A thick black hose sweeps from the floor to the back of a giant robot head, and visitors will use it as a grab rail. This part gives the foam hose its shape and strength. One a year.
- Datum: mast axis and floor; x to the head's left, y to the rear.
- Foot: upright in a steel sleeve at (680, 170), bore 34 mm, from 12 to 67 mm up, bonded.
- Top: upright in a socket at (280, 400), bore 34.5 mm, mouth at 1480 and floor at 1534 mm. A 10 mm cross pin, parallel to y, sits at 1512 mm.
- The top must be free to settle, so it can't hold the head up.
- The hose, 68 mm outside and 35 mm bore, is threaded on from one end.
- A shoulder ornament reaches x = 600 near the floor.
- Load: 500 N sideways at 900 mm.

A rail that is also a former wants to be a bent pipe: 33.7 x 3.2 mm steel fits sleeve, socket and hose bore alike. If the top gave no support at all, the pull would make 500 × 833 = 416 N m at the sleeve. Over 2139 mm³ that is 195 MPa in bending, below the 235 MPa yield.

The pipe rises straight to about 110 mm, clear of the sleeve, swings outward and back, and turns upright again from about 1473 mm, just before the socket's mouth. Its bends have radii of 220, 1000, 450 and 110 mm. Even the tightest is over three diameters, and the hose has to slide round it.

It ends at 1530 mm, 4 mm short of the socket's floor, so the head rests on its mast. A 10 mm hole takes the pin. It is drilled through the socket at the trial build, with the head bolted down on its mast: drilled beforehand, a pipe bent slightly too high would hold the head up by the pin.

CAD program (build123d, mm):

```python
"""Left black core."""

import math
from build123d import *

FLANGE_TOP = 1550
BASE_T = 12
CORE_D = 33.7
CORE_WALL = 3.2
SOCKET_BASE = 16
SOCKET_FLOAT = 4
CORE_PIN, CORE_PIN_DOWN = (10, 60, 2), 38  # ISO 8752; the core is drilled through its socket at the trial build, so it can't hold the head off its flange
HOSE_TOP = FLANGE_TOP - SOCKET_BASE - SOCKET_FLOAT
BLACK_PATH = [(680, 170, BASE_T), (680, 170, 160), (750, 406, 681), (560, 515, 1232), (280, 400, 1410), (280, 400, HOSE_TOP)]
BLACK_RADII = [220, 1000, 450, 110]


def sin(a):
    return math.sin(math.radians(a))


def tan(a):
    return math.tan(math.radians(a))


def bend(a, b, c, radius):
    """Start, middle and end of the arc that rounds the corner b."""
    u, w = (a - b).normalized(), (c - b).normalized()
    half = u.get_angle(w) / 2
    return [b + u * (radius / tan(half)), b + (u + w).normalized() * (radius / sin(half) - radius), b + w * (radius / tan(half))] if radius else [b]


def path_edges(corners, radii):
    """Straights and arcs through corners."""
    points = [Vector(c) for c in corners]
    arcs = [points[:1], *(bend(a, b, c, r) for a, b, c, r in zip(points, points[1:], points[2:], radii)), points[-1:]]
    edges = []
    for before, arc in zip(arcs, arcs[1:]):
        edges += [Edge.make_line(before[-1], arc[0])] + ([Edge.make_three_point_arc(*arc)] if len(arc) == 3 else [])
    return edges


def pipe(corners, radii, outside, bore):
    path = Wire(path_edges(corners, radii))
    with BuildPart() as part:
        with BuildSketch(Plane(corners[0])):
            Circle(outside / 2)
            Circle(bore / 2, mode=Mode.SUBTRACT)
        sweep(path=path)
    return part.part


corners = BLACK_PATH
radii = BLACK_RADII

with BuildPart() as part:
    add(pipe(corners, radii, CORE_D, CORE_D - 2 * CORE_WALL))
    with Locations((*corners[-1][:2], FLANGE_TOP - CORE_PIN_DOWN)):
        Cylinder(CORE_PIN[0] / 2, 2 * CORE_D, rotation=(90, 0, 0), mode=Mode.SUBTRACT)

result = part.part
```
